The job is the moving stem of a small valve in the floor of a disinfectant tank. Datum: the floor's upper face, up positive.

A soft silicone disc, 18 mm across and 3 mm thick with a 3 mm hole, is to be carried by the stem. It closes on a ring-shaped seat whose crest is at +0.8. The stem slides in a plastic guide that runs from the floor down to -12; its bore is 4.2 mm at the top and 4.4 at the bottom. Around the guide sits a spring, 7.4 mm inside and 8.4 outside. It bears on the floor's underside at -3, is 12 mm long with the valve shut, and must push the stem down with 1 N. A lever touches the stem's lower end at -17 and lifts it up to 3 mm. Inside the tank, a strainer leaves 16 mm of height.

The disc is fitted by hand from above, after stem and spring. Liquid: chlorine or peroxide based. 1,000 yearly.

Always wet with chlorine, and sliding in a close guide, the stem must not rust or swell. Stainless 316 would miss this: a few ppm of standing free chlorine can pit it, and a disinfectant holds far more. The pits start in the crevices under the disc and in the guide, where the stem could then jam and hold the valve open. So the stem is made of PVDF, which withstands both liquids and takes up almost no water. It is strong enough: the spring's 1 N pulls on the 3 mm neck in the disc's hole with 0.14 N/mm², and PVDF yields at about 50. It is a round part with one foot, so it is turned from bar and parted off complete.

The shank is 4 mm, with 0.1 to 0.2 mm of play a side in the guide. The foot, 10 mm across and 2 mm thick, takes the spring on its upper face at -15 and the lever on its lower face at -17. When the stem has risen 3 mm, the foot meets the guide's end and stops there.

The disc snaps into a groove, 3 mm in diameter and 3 mm wide. Its lower face is at +0.76, so the seat sinks 0.04 mm into the silicone when shut. Above the groove 3 mm of stem remain, with the last 1.5 mm tapered to 2.4 mm, which leads the disc's hole on by hand. The overall length is 23.8 mm. Fully lifted, the tip is 9.8 mm above the floor, inside the strainer.

The part in build123d (millimetres):

```python
"""Valve stem, turned from PVDF, foot down; z = 0 is the foot's lower face, 17 mm below the upper face of the tank's floor."""

from build123d import *

WALL = 3
SEAM_Z = 542
STEP_H = 8
BASE_TOP = SEAM_Z + STEP_H
PIVOT_Z = 530
LEVER_TOP = 6
LEVER_PIP = 2
STEM_D = 4
STEM_FOOT = (10, 2)
STEM_NECK_D = 3
POPPET_T = 3
VALVE_SEAT_H = 0.8
TANK_FLOOR_Z = BASE_TOP + 2
VALVE_Z = PIVOT_Z + LEVER_TOP + LEVER_PIP
CUT = Mode.SUBTRACT


def outline(points, plane=Plane.XZ):
    """A closed sketch through points; a third number rounds that corner."""
    with BuildSketch(plane) as sketch:
        with BuildLine():
            Polyline([p[:2] for p in points], close=True)
        make_face()
        for p in points:
            if len(p) == 3:
                fillet(sketch.vertices().sort_by_distance((p[0], p[1], 0))[0], p[2])
    return sketch.sketch


def spun(points, arc=360):
    """A half section (r, z) revolved about z; less than a full turn is centred on the front."""
    with BuildPart() as body:
        revolve(outline(points, Plane.XZ.rotated((0, 0, -90 - arc / 2))), Axis.Z, arc)
    return body.part


def ring(bore, outside, z0, z1, arc=360):
    return spun([(bore / 2, z0), (outside / 2, z0), (outside / 2, z1), (bore / 2, z1)], arc)


STEM_NECK_Z = TANK_FLOOR_Z + WALL + VALVE_SEAT_H - VALVE_Z - 0.04  # so far the seat sinks into the soft disc
STEM_TIP_Z = STEM_NECK_Z + POPPET_T + 3

with BuildPart() as stem:
    revolve(outline([(0, 0), (STEM_FOOT[0] / 2, 0), (STEM_FOOT[0] / 2, STEM_FOOT[1]), (STEM_D / 2, STEM_FOOT[1]),
                     (STEM_D / 2, STEM_TIP_Z - 1.5), (STEM_D / 2 - 0.8, STEM_TIP_Z), (0, STEM_TIP_Z)]), Axis.Z)
    add(ring(STEM_NECK_D, STEM_D + 1, STEM_NECK_Z, STEM_NECK_Z + POPPET_T), mode=CUT)

result = stem.part
```
